Behind its rear plate, a hand-pushed robot trolley stands on two braked castors, set wide so that a foot reaches the pedals. This part carries the right one, and a rail sensor as well. Measure x from the trolley's middle, y back from the plate's outer face, z up from the castor's top plate.

- Two M6 bolts through the plate and the frame pipe at x 138, z 18 and 38. The plate ends at x 152.
- Castor plate, 60 x 60 mm, below, centred at x 170, y 42, with four M5 screws from underneath on a 46 mm square.
- The sensor lies against a face parallel to the plate, with M3 screws at (x 183, z 22) and (x 201, z 40). It looks outward and 46° down at the rail, through a window 16 mm wide, centred between the screws.
- A bumper's spring collar reaches out to x 120. The bumper itself comes in to y 66, or to y 55 when it is struck at one end, above z 48.
- Load: 300 N upward at the castor's wheel, which swivels 24 mm off its centre.
- Wet floors. 30 a year.

One face has to lie on the plate and another over the castor, which is an angle. I saw 84 mm off an 80 x 50 x 10 mm aluminium section, so there is no bend or weld to go out of square. It is then chamfered, drilled, tapped and anodised against the wet.

The piece runs from x 124, clear of the spring collar, to 208. The 80 mm leg lies flat, so the whole castor plate is backed. The 50 mm leg stands against the trolley and takes the bolts and the sensor.

Left square, the lying leg's outer end would stand in the sensor's view and hide 5 mm of its 16 mm window. So that end's top edge has a chamfer of 8 x 8 mm, from x 200 to 208. It clears the view by 0.5 mm, and the castor plate, which ends at x 200, stays backed.

Ten millimetres is chosen for the threads: the M5 castor screws come from below and need no nuts. Bending asks little, at worst 300 x (42 + 24) = 19,800 N mm. On the 76 mm of the lying leg that keep their full thickness, a modulus of 1,267 mm³, that is 16 MPa. The standing leg is held only over the 28 mm that lie on the plate. Less a 6.6 mm bolt hole, its modulus is 21.4 x 10² / 6 = 357 mm³, which makes 56 MPa, under a quarter of the 240 MPa at which 6061-T6 yields.

The wheel can also stand 32 + 24 = 56 mm outside the bolts. That puts 16.8 N m on two bolts 20 mm apart, 840 N on each, which M6 holds easily.

CAD program (build123d, mm):

```python
"""Right castor bracket."""

import math
from build123d import *

UP = (0, 0, 1)
BACK = (0, 1, 0)
SIDES = (-1, 1)
CLEAR = {2: 2.4, 2.5: 2.9, 3: 3.4, 4: 4.5, 5: 5.5, 6: 6.6, 8: 9}  # ISO 273 medium clearance holes
PIPE = 28
PIPE_R = PIPE / 2
FRAME_X = 138
END_Y = 420
LOW_Z = 74
SKIN = 2
FLOOR_Z = LOW_Z + PIPE_R
CASTOR_HOLES = 46
BRAKE_CASTOR, CASTOR_ANGLE, CASTOR_ANGLE_T, CASTOR_ANGLE_L, CASTOR_BOLT_Z = (170, 478), (80, 50), 10, 84, (106, 126)  # the rear pair stands wide, where a foot reaches its pedals
GAUGE = 600
AXLE_Z = 106
GROOVE_D = 168
SENSOR_HOLES = 25.4
SENSOR_AT = [(134, -374, 109), (192, END_Y + PIPE_R + SKIN + CASTOR_ANGLE_T, 119)]
TRACK_D = 31.8
VIEW_CHAMFER = 8  # keeps the lying leg's outer end out of the rail sensor's view
SENSOR_DIP = [math.degrees(math.atan2(z - AXLE_Z + (GROOVE_D + TRACK_D) / 2, GAUGE / 2 - x)) for x, _, z in SENSOR_AT]


def at(point, z=UP, x=None):
    return Location(Plane(point, x_dir=x, z_dir=z))


def polar(r, angle):
    return r * math.cos(math.radians(angle)), r * math.sin(math.radians(angle))


def grid(dx, dy, middle=(0, 0)):
    return [(middle[0] + s * dx / 2, middle[1] + t * dy / 2) for s in SIDES for t in SIDES]


def lifted(spots, z):
    return [(x, y, z) for x, y in spots]


def block(xs, ys, zs, r=0, plane=Plane.XY, mode=Mode.ADD):
    """A box between limits on a plane, its upright edges rounded by r."""
    with BuildSketch(plane.offset(zs[0])) as outline:
        with Locations((sum(xs) / 2, sum(ys) / 2)):
            Rectangle(abs(xs[1] - xs[0]), abs(ys[1] - ys[0]))
        if r:
            fillet(outline.vertices(), r)
    extrude(outline.sketch, zs[1] - zs[0], dir=plane.z_dir, mode=mode)


def bosses(d, spots, way, length, mode=Mode.ADD):
    with Locations(*[at(spot, way) for spot in spots]):
        Cylinder(d / 2, length, align=(Align.CENTER, Align.CENTER, Align.MIN), mode=mode)


def holes(d, spots, way, depth):
    bosses(d, spots, way, depth, Mode.SUBTRACT)


SENSOR_SCREWS = [[(x + dx, z + dz) for dx, dz in (polar(SENSOR_HOLES / 2, s * 90 - dip) for s in SIDES)] for (x, _, z), dip in zip(SENSOR_AT, SENSOR_DIP)]


def castor_bracket(side):
    """Behind the rear plate, from its heel."""
    (long, high), xs = CASTOR_ANGLE, sorted(side * x for x in (FRAME_X - PIPE_R, FRAME_X - PIPE_R + CASTOR_ANGLE_L))
    block(xs, (0, long), (0, CASTOR_ANGLE_T))
    block(xs, (0, CASTOR_ANGLE_T), (0, high))
    holes(CLEAR[6], [(side * FRAME_X, 0, z - FLOOR_Z) for z in CASTOR_BOLT_Z], BACK, CASTOR_ANGLE_T)
    holes(5, lifted(grid(CASTOR_HOLES, CASTOR_HOLES, (side * BRAKE_CASTOR[0], BRAKE_CASTOR[1] - END_Y - PIPE_R - SKIN)), 0), UP, CASTOR_ANGLE_T)


with BuildPart() as part:
    castor_bracket(1)
    holes(3, [(x, 0, z - FLOOR_Z) for x, z in SENSOR_SCREWS[1]], BACK, CASTOR_ANGLE_T)
    end = FRAME_X - PIPE_R + CASTOR_ANGLE_L
    with BuildSketch(Plane.XZ.offset(-CASTOR_ANGLE[0])):  # from the free edge to the standing leg
        Polygon((end, CASTOR_ANGLE_T), (end - VIEW_CHAMFER, CASTOR_ANGLE_T), (end, CASTOR_ANGLE_T - VIEW_CHAMFER), align=None)
    extrude(amount=CASTOR_ANGLE[0] - CASTOR_ANGLE_T, mode=Mode.SUBTRACT)

result = part.part
```
